- Sinks the mains switch of a benchtop machine into its side wall, so that nothing passing by can knock it.
- Wall: 1.52 mm painted steel with an opening 59 wide and 51 high. The pocket joins its inner face for good and looks like part of it.
- Switch: snap-in, body 22 wide, 34 high and 24 deep, for a panel about 1.5 mm thick. Its flange is 26 x 38, and rocker and reset button stand up to 9 mm proud of the panel.
- A thumb must reach the rocker and press it with about 7 N.
- Wiped with water and ethanol. 600 a year.

A shallow tray does this: a floor that holds the switch and four walls that reach back to the side panel. I cut and bend it from 1.52 mm DC01, the same sheet as the panel, so the two weld well and take the same powder coat. That thickness also suits the switch's snaps.

The inside is 59 x 51 mm and so lines up with the opening. The tray is 25 mm deep over all; the tallest part of the switch ends well inside the wall.

The switch's hole, 22.4 x 34.4 mm, sits 10 mm off the middle. In the centre, the flange would have 16.5 mm free on each side, tight for a thumb. Off centre it has 26.5 mm on one side and 6.5 on the other.

The four walls fold up from one blank. Reliefs at the corners keep the bends from tearing, and a gap of about 2 mm is left between the walls there. Left open, these gaps would lead into the cabinet close to the switch's mains terminals, and water or ethanol that a cloth leaves on the lower wall could run in. So all four are closed after painting, before the switch goes in, with a bead of neutral-cure silicone in the paint's colour. It is laid from behind, against polyethylene tape that peels off the inside once the bead has set. It fills the 2 mm gap and the 3.5 mm square relief at its foot, and runs on along the side panel wherever the joint isn't welded.

The part in CadQuery (millimetres):

```python
"""Switch pocket."""

import cadquery as cq

SHEET = 1.52
RELIEF = 0.5
POCKET_Y = -210
POCKET_W = 59
POCKET_H = 51
POCKET_DEPTH = 25
SWITCH_Y = -220
SWITCH_W = 22
SWITCH_H = 34


def channel(plane, half_width, half_length, t):
    """A sheet bent up at both sides, open at the top and at the ends."""
    return (
        cq.Workplane(plane)
        .moveTo(-half_width, rim)
        .lineTo(-half_width, 2 * t)
        .tangentArcPoint((2 * t, -2 * t))
        .lineTo(half_width - 2 * t, 0)
        .tangentArcPoint((2 * t, 2 * t))
        .lineTo(half_width, rim)
        .lineTo(half_width - t, rim)
        .lineTo(half_width - t, 2 * t)
        .tangentArcPoint((-t, -t))
        .lineTo(-half_width + 2 * t, t)
        .tangentArcPoint((-t, t))
        .lineTo(-half_width + t, rim)
        .close()
        .extrude(half_length, both=True)
    )


w, h, rim = POCKET_W / 2 + SHEET, POCKET_H / 2 + SHEET, POCKET_DEPTH
corner = 2 * SHEET + RELIEF

# The corners stay open here; silicone seals them after painting
reliefs = (
    cq.Workplane("XY")
    .pushPoints([(0, -h), (0, h)])
    .rect(2 * w, 2 * corner)
    .extrude(corner)
)
switch = (
    cq.Workplane("XY")
    .center(SWITCH_Y - POCKET_Y, 0)
    .rect(SWITCH_W + 0.4, SWITCH_H + 0.4)
    .extrude(SHEET)
    .edges("|Z")
    .fillet(0.5)
)

pocket = (
    channel("XZ", w, h - SHEET - 0.3, SHEET)
    .cut(reliefs)
    .union(channel("YZ", h, w - corner, SHEET))
    .cut(switch)
)

result = pocket
```
